A robot vacuum cleaner's bumper must work a microswitch without ever striking it. This lever holds the switch's button in at rest and frees it when the bumper moves back.

Measure from the pivot, with x along the lever and y rearward. The pivot is a 5.6 mm boss, 4.2 mm high between its shoulder and a 9 mm screw head. The bumper's arm has a flat end at y -4, from x 10.5 to 22.5 with rounded corners, and moves 4 mm rearward. The switch's case faces rearward at y -5, with its button at x 28; it switches when the button stands 0.5 ± 0.3 mm out, and the button takes up to 0.74 N to press in. A compression spring, 4.2 mm inside, bears at x 23, y 1.5 and pushes forward with 1.2 N at rest and 2.3 N at full travel. It runs dry among dust; 200,000 are needed a year.

The lever slides on its boss and on the bumper's arm without grease, so I mould it in acetal, parted in its middle plane.

The nose touches the arm at x 20, near the outer end of the flat. There, 4 mm of travel turns the lever 11.5 degrees; at x 12 it would be 19. The nose is rounded with a 4 mm radius, so no edge digs into the flat as it turns.

The cam at x 28 moves 28/20 = 1.4 times as far as the bumper. The latest switching point, 0.8 mm, therefore comes after 0.57 mm of bumper travel. At rest the spring presses the cam forward with 1.2 × 23/28 = 0.99 N. That is more than the button's 0.74 N, so the cam lies on the switch's case, which carries the remainder.

A 3.6 mm peg, 3 mm long, keeps the spring in place. The 5.9 mm bore and 4 mm thickness leave 0.3 and 0.2 mm of play. Loads are so small that a 3 mm wide arm is ample.

The part in build123d (millimetres):

```python
"""Bumper lever. The origin is on the pivot's axis, in the middle plane; y is rearward, but the lever runs toward -x, so the brief's x 20 is -20 here."""

import math
from build123d import *

LEAD_IN = 0.4
FLOAT = 0.3  # room where the tolerances of several pieces add up
BOSS = 5.6
LEVER_T = 4.0
LEVER_L, LEVER_W, LEVER_NOSE, LEVER_HUB = 20.0, 3.0, 8.0, 9.0
LEVER_CAM, LEVER_CAM_W, LEVER_SPRING_X = (-28.0, -5.0), 3.6, -23.0  # the cam lies beyond the nose, and moves 1.4 times as far


def tan(angle):
    return math.tan(math.radians(angle))


def outline(points):
    """A polygon; a third number in a point rounds that corner."""
    with BuildSketch() as sketch:
        Polygon(*[p[:2] for p in points], align=None)
        for x, y, radius in (p for p in points if len(p) > 2):
            fillet(sketch.vertices().sort_by_distance((x, y, 0))[0], radius)
    return sketch.face()


def rect(w, d, at=(0, 0), r=0):
    with BuildSketch() as sketch:
        with Locations(at):
            RectangleRounded(w, d, r) if r else Rectangle(w, d)
    return sketch.face()


def span(x0, x1, y0, y1, r=0):
    return rect(abs(x1 - x0), abs(y1 - y0), ((x0 + x1) / 2, (y0 + y1) / 2), r)


def turned(points, arc=360, start=0):
    """A profile (radius, height) revolved about z."""
    with BuildPart() as part:
        with BuildSketch(Plane.XZ.rotated((0, 0, start))):
            add(outline(points))
        revolve(axis=Axis.Z, revolution_arc=arc)
    return part.solid()


def peg(at, d, z0, z1, lead_in=LEAD_IN, draft=0):
    """A pin of diameter d at its root, with a chamfered tip."""
    way, tip = math.copysign(1, z1 - z0), d / 2 - abs(z1 - z0) * tan(draft)
    return Pos(*at) * turned([(0, z0), (d / 2, z0), (tip, z1 - way * lead_in), (tip - lead_in, z1), (0, z1)])


with BuildPart() as part:
    with BuildSketch():
        Circle(LEVER_HUB / 2)
        add(span(LEVER_CAM[0], 0, -LEVER_W / 2, LEVER_W / 2))
        with Locations((-LEVER_L, 0)):
            Circle(LEVER_NOSE / 2)
        add(span(LEVER_CAM[0], -LEVER_L / 2, LEVER_W / 2, LEVER_NOSE), mode=Mode.SUBTRACT)
        add(span(LEVER_CAM[0] - LEVER_CAM_W / 2, LEVER_CAM[0] + LEVER_CAM_W / 2, LEVER_CAM[1], LEVER_W / 2, 0.5))
        Circle((BOSS + FLOAT) / 2, mode=Mode.SUBTRACT)
    extrude(amount=LEVER_T / 2, both=True)
    add(Plane.XZ * peg((LEVER_SPRING_X, 0), 3.6, 0, -LEVER_W / 2 - 3))

result = part.part
```
